A vacuum pump is cooled by a fan on the front end of its shaft. This part guards the fan and leads its air back over the ribbed pump body. Datum: shaft axis and the part's front plane; mm, x right, y back.

- Fan: radius 70, from y 26 to y 68, 1,420 rpm. A 12 mm test finger must not reach it.
- Fixing: three lugs of 85.4 radius on the pump, at y 94. Those at −15° and −108° have M5 threads.
- Ribbed body: starts at y 103, radius up to 85.
- To be cleared by about 3: port block, from y 136, left of x 17 above and left of x −31 below; casing flange, from y 115, left of x −84; foot rib below, from y 128, x 16 to 42; valve pad above, from y 143, x 39 to 71.
- Warm, oily air. Removed for service.
- 3,000 a year.

With so many projections to clear, a moulding is simpler than formed sheet, because the tool makes grille and notches in one shot. Glass-filled polyamide stands warm oil.

The wall is 2.5 mm. The body widens towards the rear by 1°, which serves as draft, and ends at y 153, so it covers the first 50 mm of the ribs. Its rear edge is notched for the port block, flange, foot rib and valve pad, 3 mm ahead of each.

Five rings of slots form the grille, 48 openings with about 92 cm² in all. Each slot is 8.4 mm wide, so a 12 mm finger can't enter. The bars between are 2.2 mm. The grille stands about 15 mm ahead of the fan.

Two 5.5 mm holes, drilled in a jig after moulding, take the M5 screws. The third lug supports the wall without a screw.

The model, in CadQuery:

```python
"""Cowl. Here x is right, y is up and z runs forward from the front plane, so the brief's y is -z; angles count from x towards y."""

import cadquery as cq
import math

FACE_Y = 103
MOULD_DRAFT = 1
WALL = 2.5
BLOCK_Y = 136
PAD_X = 17
FLANGE_BACK = -84
FLANGE_YS = (115, 277)
FRONT_FOOT = (28, 140)
FOOT_RIB_Y = 128
BALLAST = (55, 180)
BALLAST_PAD_Y = 143
LUG_ANGLES = (-15, -108, 110)
LUG_SCREW = 9
COWL_R, COWL_L, GRILLE_R, GRILLE_Y = 86.5, 153, 66, 8
COWL_BACK_R = COWL_R + COWL_L * math.tan(math.radians(MOULD_DRAFT))
GRILLE_HUB, GRILLE_PITCH, GRILLE_BAR, GRILLE_RINGS = 13, 10.6, 2.2, [(8, 22.5), (8, 0), (8, 22.5), (8, 0), (16, 11.25)]


def slope(angle):
    return math.tan(math.radians(angle))


def cowl_body(wall=0, past=0):
    """The cowl's outside, or with wall the room in it; its rim is at z = 0 and it runs to -z."""
    return (
        cq.Workplane("XZ")
        .polyline([
            (0, -GRILLE_Y - wall),
            (GRILLE_R + 0.4 * wall, -GRILLE_Y - wall),
            (GRILLE_R + GRILLE_Y + 0.4 * wall, -wall),
            (COWL_R - wall, -wall),
            (COWL_BACK_R - wall + past * slope(MOULD_DRAFT), -COWL_L - past),
            (0, -COWL_L - past),
        ])
        .close()
        .revolve(360, (0, 0), (0, 1))
        .edges(">Z").edges(cq.selectors.RadiusNthSelector(-1)).fillet(7 - wall)
        .edges(">Z").edges(cq.selectors.RadiusNthSelector(0)).fillet(5 - wall)
    )


def cowl_notches():
    """Room for the port block, the casing flange, the front foot and the ballast pad."""
    block, flange, foot, pad = 3 - BLOCK_Y, 3 - FLANGE_YS[0], 3 - FOOT_RIB_Y, 3 - BALLAST_PAD_Y
    notches = cq.Workplane("XZ")
    for way, (x0, x1), z in ((1, (-150, PAD_X + 4), block), (-1, (-150, -28), block), (1, (-150, FLANGE_BACK + 2), flange), (-1, (-150, FLANGE_BACK + 2), flange),
                             (-1, (FRONT_FOOT[0] - 16, FRONT_FOOT[0] + 16), foot), (1, (BALLAST[0] - 18, BALLAST[0] + 19), pad)):
        notches = (
            notches.polyline([(x0, z), (x0 - 5, z - 60), (x1 + 5, z - 60), (x1, z)])
            .close()
            .extrude(-150 * way)
        )
    return notches


def cowl_moulding():
    cowl = cowl_body().cut(cowl_body(WALL, 1)).cut(cowl_notches())
    for k, (count, start) in enumerate(GRILLE_RINGS):
        inner = GRILLE_HUB + k * GRILLE_PITCH
        ring = (
            cq.Sketch()
            .circle(inner + GRILLE_PITCH - GRILLE_BAR)
            .circle(inner, mode="s")
            .parray(inner + GRILLE_PITCH / 2, 0, 360, count)
            .rect(1.5 * GRILLE_PITCH, GRILLE_BAR, mode="s")
            .reset()
            .vertices()
            .fillet(1.2)
            .reset()
        )
        slots = (
            cq.Workplane("XY", origin=(0, 0, -GRILLE_Y))
            .placeSketch(ring)
            .extrude(-WALL)
            .rotate((0, 0, 0), (0, 0, 1), start)
        )
        cowl = cowl.cut(slots)
    return cowl


cowl = cowl_moulding()
for angle in LUG_ANGLES[:2]:
    screw_hole = (
        cq.Workplane("YZ", origin=(COWL_BACK_R, 0, LUG_SCREW - FACE_Y))
        .circle(5.5 / 2)
        .extrude(-6)
        .rotate((0, 0, 0), (0, 0, 1), angle)
    )
    cowl = cowl.cut(screw_hole)

result = cowl
```
